- Hinge for a small thumb lever that pulls a locking bolt out of a folding knife.
- The lever's fork is 6 mm wide outside with a 2 mm gap, and its knuckle is 4 mm across. The bolt's flat lug, 1.9 mm thick, stands in the gap.
- Holes in fork and lug are 1.5 mm and in line.
- The thumb presses with 30 N, at most 12.5 mm from the lever's rocking point; the hinge is 4.5 mm on the other side, so it carries up to 83 N.
- The lever turns through about 190 degrees and must stay free.
- It is the last piece fitted, on the finished knife, and should not come out again.
- Wet with salt water, oiled; 1,000 needed each year.

Fitted last on a finished knife, the hinge has to be closed with a light hammer. A piece of 316 stainless wire, peened at both ends, does that and stands salt water.

At 1.4 mm the wire has 0.1 mm of play in the holes, so the lever stays free. The fork holds it on both sides of the lug, so the shear is 83 / (2 × 1.54) = 27 MPa.

The grip is 6 mm, the full width of the fork. Each end is a dome 2.2 mm across and 0.5 mm high. That is wide enough not to pull through a 1.5 mm hole and stays well within the 4 mm knuckle, so nothing catches when the lever is folded over.

CAD program (OpenSCAD, mm):

```openscad
// Lever pin.

$fn = 96;

HINGE_D = 1.5;
HINGE_HEAD = 2.2;
DOME = 0.5;
PLAY = 0.1;
LEAF_W = 6;
d = HINGE_D - PLAY;
grip = LEAF_W;
head = HINGE_HEAD;

r = d / 2;
h = head / 2;

// Dome's arc: radius of the sphere and angle from the crown to the rim
dome_r = (h^2 + DOME^2) / (2 * DOME);
dome_angle = asin(h / dome_r);
dome_steps = 24;

// Point on the dome's arc: distance from the axis and drop from the crown
function dome_point(i) =
    let (a = dome_angle * i / dome_steps)
    [dome_r * sin(a), dome_r * (1 - cos(a))];

rotate_extrude()
    polygon(concat(
        [for (i = [0 : dome_steps])
            let (p = dome_point(i)) [p[0], p[1] - DOME]],
        [[r, 0], [r, grip]],
        [for (i = [dome_steps : -1 : 0])
            let (p = dome_point(i)) [p[0], grip + DOME - p[1]]]
    ));
```
